Behind the cross beam of a laboratory gantry, a link chain 22 mm wide rises in a free arch to a moving tower, and this piece holds its lower end; 200 are needed a year. The beam offers two M4 threads, 7 mm deep and 40 mm apart on a level line, and the chain's end bracket has two M4 clearance holes 12 mm apart, centred 15 mm above that line. Leads rise between the beam's screws into the chain, which must stay at least 6 mm clear of the beam's back, and the swaying arch turns about 1 N m on its foot.

The load is small: even if the block tips about its lower edge, 10 mm from the screws, 1 N m is 50 N on each. The real tasks are to space the chain off the beam and to give it threads. A plain block does both, milled from 6061-T6 bar on two sides and then anodised.

It is 54 × 34 × 8 mm. The 8 mm keeps the chain clear of the beam and gives the two upper M4 holes full threads right through, so no nuts are needed behind.

The two lower screws sit in counterbores 4 mm deep. Their cap heads end flush, so leads that move beside them have nothing to rub on, and 4 mm of metal remains under each head. The corners are rounded to 4 mm.

The part in CadQuery (millimetres):

```python
"""Chain anchor, drawn where it stands in the machine: the beam's back is at y = 381, the line of its two threads at z = 535, and the middle between them at x = 59; z points up."""

import cadquery as cq

CLEAR = {3: 3.4, 4: 4.5, 5: 5.5, 6: 6.6}
HEAD_BORE = {3: 6.2, 4: 7.5, 5: 9.5, 6: 11}
REAR_Y = 381
CHAIN_X, ANCHOR_Z, CHAIN_SCREW = 59, 535, 6
ANCHOR_T = 8

# Screw places in x and z, from the middle of the anchor's screw line
ANCHOR_SCREWS = [(x, 0) for x in (-20, 20)]
CHAIN_REAR_SCREWS = [(x, 15) for x in (-CHAIN_SCREW, CHAIN_SCREW)]

anchor = (
    cq.Workplane("XY", origin=(CHAIN_X, REAR_Y, ANCHOR_Z + 7))
    .box(54, ANCHOR_T, 34, centered=(True, False, True))
    .edges("|Y")
    .fillet(4)
    .faces(">Y")
    .workplane(origin=(CHAIN_X, REAR_Y + ANCHOR_T, ANCHOR_Z))
    .tag("rear")
    .pushPoints(ANCHOR_SCREWS)
    .cboreHole(CLEAR[4], HEAD_BORE[4], 4)
    .workplaneFromTagged("rear")
    .pushPoints(CHAIN_REAR_SCREWS)
    .hole(4)
)

result = anchor
```
